Spray pumps hang under the nose of a crop drone, and each needs a carrier from the body plate above. In service they are unscrewed from the front.

Datum: the pump's front face, its centre line, and the plate's underside; all in mm.
- Plate: two M4 threads, 10 ahead of the pump's face, at ±8 across.
- Pump: two M4 threads in its front face, 90.5 below the plate, at ±17 across.
- The pump is 50 wide, weighs 0.33 kg, and its centre of mass lies 25 behind the face.
- Landing at 2 g: 6.5 N downward.
- Rotors shake the body at about 50 Hz.
- Constant spray and washing.

1,000 are needed each year.

Both pairs of threads can be reached by one sheet with a single bend: a flange under the plate, and a web down the pump's front. All four screws then face down or forward, where a key reaches them. Laser-cut 5052, 2 mm thick, bends well and is anodised against the spray.

The landing load is light. It acts 35 mm behind the plate's screws: 6.5 x 35 = 0.23 N m, on a 28 mm flange less two holes, gives 18 MPa.

The web is a T. Its stem is 28 mm wide, enough for the screws at ±8. It widens to 48 mm at the bottom for those at ±17, still inside the pump's width. Radii of 10 mm ease the change of width.

Stiffness is the weak side. Taken as a cantilever of 90 mm, the stem lets the pump swing fore and aft at about 20 Hz. That is below the rotors' 50 Hz, but they pass it on starting, so it needs a running test.

CAD program (CadQuery, mm):

```python
"""Pump bracket. A T that hangs from the plate ahead of its pump; all its screws stay in reach.

The drone's nose looks toward -x. The pump's front face is on x = -260, its centre line on y = 0, and the plate's underside on z = 248.
"""

import cadquery as cq

ARM_Z = 275
PLATE, FRAME_H = 2, 50
FRAME_LOW = ARM_Z - FRAME_H / 2
UNDERSIDE = FRAME_LOW - PLATE
BEND_R = 2
PUMP_X = -235
PUMP_W = 50
PUMP_Z = (135, 180)
PUMP_SCREW, PUMP_FLANGE_X, PUMP_FLANGE_Y = 17, -270, 8
PUMP_FRONT, PUMP_MID = PUMP_X - PUMP_W / 2, sum(PUMP_Z) / 2
CLEAR = {3: 3.4, 4: 4.5, 5: 5.5}


def folded(end, front, top, low, t, radius=BEND_R):
    """The section of a bent strip, t thick, from its free end over the bend and down to low."""
    outer = radius + t
    return (
        cq.Workplane("XZ")
        .moveTo(end, top)
        .lineTo(front - outer, top)
        .tangentArcPoint((front, top - outer), relative=False)
        .lineTo(front, low)
        .lineTo(front - t, low)
        .lineTo(front - t, top - outer)
        .tangentArcPoint((front - outer, top - t), relative=False)
        .lineTo(end, top - t)
        .close()
    )


stem, bar = PUMP_FLANGE_Y + 6, PUMP_W / 2 - 1
neck, shoulder, low = PUMP_Z[1] + 10, PUMP_MID + 12, PUMP_MID - 12
half = [(stem, FRAME_LOW), (stem, neck), (bar, shoulder), (bar, low)]

outline = (
    cq.Workplane("YZ")
    .polyline(half + [(-y, z) for y, z in half[::-1]])
    .close()
    .extrude(-300)
    .edges("|X")
    .filter(lambda e: abs(e.Center().z - neck) < 0.1)
    .fillet(10)
    .edges("|X")
    .filter(lambda e: e.Center().z < shoulder + 0.1)
    .fillet(4)
)

flange_holes = (
    cq.Workplane("XY", origin=(PUMP_FLANGE_X, 0, UNDERSIDE))
    .pushPoints([(0, -PUMP_FLANGE_Y), (0, PUMP_FLANGE_Y)])
    .circle(CLEAR[4] / 2)
    .extrude(-PLATE)
)

pump_holes = (
    cq.Workplane("YZ", origin=(PUMP_FRONT, 0, PUMP_MID))
    .pushPoints([(-PUMP_SCREW, 0), (PUMP_SCREW, 0)])
    .circle(CLEAR[4] / 2)
    .extrude(-PLATE)
)

bracket = (
    folded(PUMP_FLANGE_X - 7, PUMP_FRONT, UNDERSIDE, low, PLATE)
    .extrude(PUMP_W / 2, both=True)
    .intersect(outline)
    .cut(flange_holes)
    .cut(pump_holes)
)

result = bracket
```
